A robot's forearm tube has to be fastened to a cast elbow. Design the piece between them, for 3,000 robots a year.

All heights are from the elbow's machined face, positive toward the tube.

- Elbow: face 95 mm across, with a centring bore of 72 mm, 5 deep. Ten M4 threads, 8.8 deep, lie on an 85 mm circle at ±30°, 60°, 90°, 120° and 150°.
- Tube: 75 mm outside, end at +7 mm. Its bore is 67.6 mm for the first 23 mm, and a 4 mm pin hole lies at 0°, 8 mm from the end.
- Wires run through the middle. A stick-on cable tie mount, 10 mm long, needs a smooth round seat centred at +7 mm.
- Load: up to 235 N m in bending or twist when a brake stops the arm hard.
- The screws must be reachable from outside, with the tube in place.

The screws have to stand outside the tube, so this is a thin flange with a sleeve on each side. I turn it from 6061-T6.

A pilot of 71.96 mm, 4 deep, centres it in the elbow and stays 1 mm off the bottom of the bore. The flange is 95 mm across and 4.5 thick; an M4 × 12 screw then has 7.5 mm in the casting. In bending the worst screw carries about 1.3 kN.

The screw heads reach in to radius 39. The neck is 37.5 with a 1 mm bevel at its root, which leaves them 0.5 mm.

The spigot is 67.48 mm across and 22 long, with 0.06 mm all round for adhesive. At full twist the bond sees about 1.5 MPa. A 4.1 mm hole at +15 mm lets a pin hold the angle during bonding. The bore is a plain 61 mm from end to end, so the tie mount has its smooth seat.

The part in build123d (millimetres):

```python
"""Forearm flange."""

import math
from functools import cache
from build123d import *

CLEAR = {2: 2.4, 2.5: 2.7, 3: 3.4, 4: 4.5, 6: 6.6, 8: 8.5}
EDGE = 0.3  # lead-in chamfers
SLIP = 0.04
BOND = 0.06
RING_ANGLES = [side * a for side in (1, -1) for a in range(30, 151, 30)]  # ten coupling screws, five a side
UPPER_D = 86
UPPER_NECK = 14
FORE_D, FORE_WALL, FORE_FLANGE_D, FORE_FLANGE_T, FORE_PCD, FORE_NECK, FORE_END = 75, 4, 95, 4.5, 85, 7, 13
SPIGOT, SPIGOT_WALL, FORE_PILOT_D, FORE_PILOT = 22, 3, 72, 4
TUBE_PIN_D, TUBE_PIN_L, TUBE_PIN_AT, TUBE_PIN_PLAY = 4, 8, 8, 0.1  # clocks each bonded flange to its tube
FORE_BORE = FORE_D - 2 * (FORE_WALL + SPIGOT_WALL)
DOWN = (Align.CENTER, Align.CENTER, Align.MAX)
X = Vector(1, 0, 0)
Z = Vector(0, 0, 1)


def polar(r, angle):
    return r * math.cos(math.radians(angle)), r * math.sin(math.radians(angle))


def circle_of(d, angles):
    return [polar(d / 2, a) for a in angles]


def chamfered(*outline):
    """A half section of (radius, z) corners; a third number chamfers that corner."""
    points = []
    for k, corner in enumerate(outline):
        here = Vector(corner[:2])
        sides = (outline[k - 1], outline[(k + 1) % len(outline)])
        points += [tuple(here + (Vector(s[:2]) - here).normalized() * corner[2])[:2] for s in sides] if len(corner) > 2 else [corner]
    return points


def turned(outline, rounds=()):
    """The half section revolved about z; rounds lists (corner, radius)."""
    with BuildPart() as body:
        with BuildSketch(Plane.XZ) as half:
            Polygon(*outline, align=None)
            for corner, radius in rounds:
                fillet(half.vertices().sort_by_distance((*outline[corner], 0))[0], radius)
        revolve(axis=Axis.Z)
    return body.part


def bore(d, depth):
    Cylinder(d / 2, depth, align=DOWN, mode=Mode.SUBTRACT)


def underside(z=0):
    """Holes placed here run up from z."""
    return Plane((0, 0, z), x_dir=X, z_dir=-Z)


def spigot_corners(tube_d, wall, z):
    """From the shoulder at z, on which the tube ends, round the spigot that is bonded in it."""
    r = tube_d / 2 - wall + 0.3 - BOND
    return (tube_d / 2, z), (r, z), (r, z + SPIGOT, 0.8), (tube_d / 2 - wall - SPIGOT_WALL, z + SPIGOT, 0.8)


def tube_pin_seat(d, z, side=1):
    return Plane((side * d / 2, 0, z), z_dir=X * side)


UPPER_PIN, FORE_PIN, FORE_END_PIN = (tube_pin_seat(d, neck + TUBE_PIN_AT, side) for d, neck, side in ((UPPER_D, UPPER_NECK, 1), (FORE_D, FORE_NECK, 1), (FORE_D, FORE_END, -1)))


def tube_pin_hole(seat):
    with Locations(seat):
        bore(TUBE_PIN_D + TUBE_PIN_PLAY, 2 * TUBE_PIN_L)


def fore_flange_outline():
    pilot, rim = (FORE_PILOT_D - SLIP) / 2, FORE_FLANGE_D / 2
    return chamfered(
        (FORE_BORE / 2, -FORE_PILOT, 0.8), (pilot, -FORE_PILOT, 0.5), (pilot, 0), (rim, 0, EDGE), (rim, FORE_FLANGE_T, 0.8),
        (FORE_D / 2, FORE_FLANGE_T, 1), *spigot_corners(FORE_D, FORE_WALL, FORE_NECK),
    )


@cache
def make_fore_flange():
    with BuildPart() as flange:
        add(turned(fore_flange_outline()))
        with Locations(underside()):
            with Locations(*circle_of(FORE_PCD, RING_ANGLES)):
                bore(CLEAR[4], FORE_FLANGE_T)
        tube_pin_hole(FORE_PIN)
    return flange.part


result = make_fore_flange()
```
